We need the plate from which a desktop robot arm's turning servo hangs; 500 a year, for dry classrooms. Datum: the servo's output axis, pointing up.

- Servo case 22.8 × 12.2 mm, from 6.1 mm ahead of the axis to 16.7 mm behind. It passes up through the plate. Its ears, 32.3 mm overall, bear on the underside.
- A collar below holds the ears. Its two M3 screws come up 9.6 mm left and right, 5.3 mm behind the axis.
- Four M3 screws rise from the base at ±24.25 mm both ways and end 3 mm above the ears. They carry the plate.
- The turning turret's lower edges pass 4.4 mm above the ears, from 23 mm out.
- Loads: 0.18 N m of servo torque and 0.22 N m of tipping.

The shop cuts sheet by laser and can't drill or tap.

The turret decides how this plate is held. A plate 3 mm thick leaves 1.4 mm under the turning edges, and an M3 nut is 2.4 mm high, so no nut fits on top of the corner screws. They form their own threads in 2.6 mm holes and end flush. Such a thread also has no play.

Acrylic sheet, laser-cut, takes these threads and needs no drilling. The window is 23.1 × 12.5 mm, 0.15 mm clear of the case on each side. It takes the servo's torque, about 0.18 / 0.0228 = 8 N at the case's ends, so the collar's screws only hold the ears up. Those two holes are 2.6 mm as well.

The outline is a 58 mm square with 5 mm corners, which leaves over 3 mm of sheet round each corner hole.

The model, in FreeCAD:

```python
"""Servo plate."""

import FreeCAD as App
import Part
from FreeCAD import Vector

STOCK = 3  # cast acrylic sheet, bought 2.8 to 3.2 thick
T = STOCK  # the plate's thickness: set to the batch's measured thickness before cutting
PILOT = 2.6  # hole in which an M3 screw forms its thread, which has no play and grips the screw
SERVO_L, SERVO_W = 22.8, 12.2
SERVO_AXIS = 6.1  # output from the lead end
SERVO_MID = SERVO_L / 2 - SERVO_AXIS  # output to the middle of the case
WINDOW = (SERVO_L + 0.3, SERVO_W + 0.3)
COLLAR_PITCH = 19.2
SERVO_PLATE, SERVO_PLATE_R = 58, 5
PILLAR_PITCH = 48.5


def servo_seat(hole):
    """Window for a servo whose lead end points to -x, and the holes of its two collar screws."""
    window = Part.makeBox(WINDOW[0], WINDOW[1], T, Vector(-WINDOW[0] / 2, -WINDOW[1] / 2, 0))
    holes = [Part.makeCylinder(hole / 2, T, Vector(0, y, 0)) for y in (-COLLAR_PITCH / 2, COLLAR_PITCH / 2)]
    return Part.makeCompound([window] + holes)


plate = Part.makeBox(SERVO_PLATE, SERVO_PLATE, T, Vector(-SERVO_PLATE / 2, -SERVO_PLATE / 2, 0))
corners = [e for e in plate.Edges if e.BoundBox.ZLength > T / 2]
plate = plate.makeFillet(SERVO_PLATE_R, corners)

seat = servo_seat(PILOT)
seat.Placement = App.Placement(Vector(0, SERVO_MID, 0), App.Rotation(Vector(0, 0, 1), 90))
plate = plate.cut(seat)

pillar_holes = [
    Part.makeCylinder(PILOT / 2, T, Vector(x, y, 0))
    for x in (-PILLAR_PITCH / 2, PILLAR_PITCH / 2)
    for y in (-PILLAR_PITCH / 2, PILLAR_PITCH / 2)
]
result = plate.cut(Part.makeCompound(pillar_holes))
Part.show(result)
```
